- The end of a toy water cannon: it turns a pump's flow into a jet that carries at least 1.2 m.
- Datum: z along the axis, forward; the barrel's front wall lies from z 1.8 to 3.4.
- The wall has a 10.1 mm hole. Behind it the room is 12 mm across, back to z -1.5.
- Hose: silicone, 2.5 mm bore, 4 mm outside. It must not slip off.
- The barrel, two halves closed round the nozzle, has a collar of 4.15 mm bore round the hose from z -1.5 to -3.9.
- Flow: 130 ml/min of tap water, strained through 0.6 mm slits.
- A child may push the tip sideways with 20 N.
- 100,000 pieces a year.

Reach comes from speed. A 0.8 mm hole has 0.50 mm², so 130 ml/min leaves at 4.3 m/s, and it still passes the grains that get through the strainer. The hole is 1 mm long, after a bore that narrows from 1.3 to 1.2 mm and then in a short cone. It ends 4.4 mm inside the rim, out of reach of knocks.

The hose goes over a 3.2 mm stem with a 4 mm barb at z -4.3. Right in front of the barb, the collar squeezes the stretched hose's wall to 0.48 mm, so pressure can't work it off.

An 11.8 mm flange behind the wall holds the nozzle without glue. The sleeve outside is 10 mm across; 20 N at its tip bends it with only about 2 MPa. It is moulded in ABS, with two splits for the barb and a stepped pin for the bore.

The part in FreeCAD (millimetres):

```python
"""Nozzle. Along +z from its flange; the barb takes a hose of 2.5 mm bore."""

import FreeCAD as App
import Part
from FreeCAD import Vector

GAP = 0.1
NOZZLE_D, NOZZLE_Y, JET_D = 10, (-60, -50.6), 0.8
STEM_D = 3.2
BARB_D = 4
STEM_L = 9
COLLAR_L = 2.4

r, length, stem, barb = NOZZLE_D / 2, NOZZLE_Y[1] - NOZZLE_Y[0], STEM_D / 2, -1.9 - COLLAR_L
points = [(0.65, -STEM_L), (stem - 0.05, -STEM_L), (BARB_D / 2, barb - 0.3), (BARB_D / 2, barb), (stem, barb + GAP), (stem, -1.4),
          (r + 0.9, -1.3), (r + 0.9, 1.4), (r, 1.4), (r - 0.4, length), (r - 1.6, length), (r - 1.7, 1),
          (1.9, 1), (1.6, 5), (JET_D / 2, 5), (JET_D / 2, 4), (0.6, 3)]
profile = Part.makePolygon([Vector(x, 0, z) for x, z in points + points[:1]])
nozzle = Part.Face(profile).revolve(Vector(0, 0, 0), Vector(0, 0, 1), 360)

result = nozzle
Part.show(result)
```
